- Turns one small blue lamp on a circuit board into an evenly lit round eye, about 13 mm across, seen through a dark visor.
- Two in each toy: 200,000 a year.
- Datum: the board's front face, on the lamp's axis.
- A black holder ends 1 mm ahead of the board. Its bore is 13.4 mm there and narrows to 13.1 mm near its front; the holder's end is 15.6 mm across.
- The board ends 5 mm below the lamp's axis, and 6.5 mm from it on the side away from the other eye.
- The lit face should stand 10 to 11 mm ahead of the board.
- The part must be held between holder and board alone.
- Indoor use; no load but shaking and falls.

An even glow needs distance from the lamp and a wall that scatters. I make a hollow cup in milky blue polycarbonate, with its face 10.6 mm ahead of the board and the lamp inside.

The domed front is about 1.2 mm thick, close to the side wall, so brightness and cooling stay even. The side starts at 13.1 mm and tapers to 12.8 mm, which follows the narrowing bore and frees the cup from its mould.

At the foot a flange, 15.4 mm across and 1 mm thick, fills the gap between holder and board. That holds the eye with no screw or glue. The board backs only about 70% of the flange, but reaches 5 mm below the axis, so the cup can't tip. Under the board's lower edge a slit of the open foot, 0.4 mm high and 4 mm wide, stays uncovered and lets a little light back into the head. The open foot lets one core form the inside, and the gate's mark lies on the flange, out of sight. Injection moulding suits the shape and the 200,000 a year.

The model, in CadQuery:

```python
"""Eye diffuser. A milky blue cup over one lamp; z runs forward from the board."""

import cadquery as cq

EYE_D = 13
EYE_FRONT_Y = -26.6
EYE_BOARD_Y = -16
EYE_SEAT_Y = EYE_BOARD_Y - 1

r, nose, flange = EYE_D / 2, EYE_BOARD_Y - EYE_FRONT_Y, EYE_BOARD_Y - EYE_SEAT_Y

hollow = (
    cq.Workplane("XZ")
    .moveTo(0, nose - 1.2)
    .lineTo(0.5, nose - 1.2)
    .tangentArcPoint((r - 1.3, nose - 2.6), relative=False)
    .lineTo(r - 1.1, 0)
    .lineTo(0, 0)
    .close()
    .revolve(360, (0, 0), (0, 1))
)

diffuser = (
    cq.Workplane("XZ")
    .moveTo(0, nose)
    .lineTo(0.5, nose)
    .tangentArcPoint((r - 0.1, nose - 1.9), relative=False)
    .lineTo(r + 0.05, flange)
    .lineTo(r + 1.2, flange)
    .lineTo(r + 1.2, 0)
    .lineTo(0, 0)
    .close()
    .revolve(360, (0, 0), (0, 1))
    .cut(hollow)
)

result = diffuser
```
